The screws that close our bed robot sit in holes in its white belly, and we want them hidden. Measured from the belly's face, each hole is 7.2 mm wide for the first 1.0 mm, then 5.0 mm wide down to 2.5 mm, where the screw's head begins. The cover must lie level with the belly, since sheets slide over it all day. It has to stay in when the robot is shaken or dropped, yet come out with a needle for service and go back in unharmed. Fitting is by thumb, without glue or tools. Temperature: -10 to 60 °C. There are six per robot, so 300,000 a year.

A rigid cap would need a close fit or a snap. Silicone holds by its own squeeze, keeps its spring over the whole temperature range, and survives a needle. It is pressed in a many-cavity mould.

The head is 7.0 mm wide and 1.0 mm thick, so it fills its step level with the belly. Its outer edge is rounded by 0.25 mm, and cloth doesn't catch on it.

The shank is 5.3 mm thick for a 5.0 mm hole and grips over about 1.1 mm of length. A 2.8 mm hole from its inner end leaves a wall of 1.25 mm that can give inward, so a thumb is enough to press it home. A 0.3 mm chamfer leads it in. It ends 2.3 mm deep, 0.2 mm short of the screw's head, and so never props itself out.

The model, in CadQuery:

```python
"""Screw plug."""

import cadquery as cq

BELLY = 17  # height of the robot's belly above the floor
PLUG_D, PLUG_T = 7, 1
PLUG_BORE, PLUG_END = 5, BELLY + 2.3
SQUEEZE = 0.3  # on the shank's diameter, over its hole

SHANK = PLUG_END - BELLY - PLUG_T

plug = (
    cq.Workplane("XY")
    .circle(PLUG_D / 2)
    .extrude(PLUG_T)
    .faces("<Z")
    .edges()
    .fillet(0.25)
    .faces(">Z")
    .workplane()
    .circle((PLUG_BORE + SQUEEZE) / 2)
    .extrude(SHANK)
    .faces(">Z")
    .edges()
    .chamfer(0.3)
    .faces(">Z")
    .workplane()
    .hole(2.8, SHANK)
)

result = plug
```
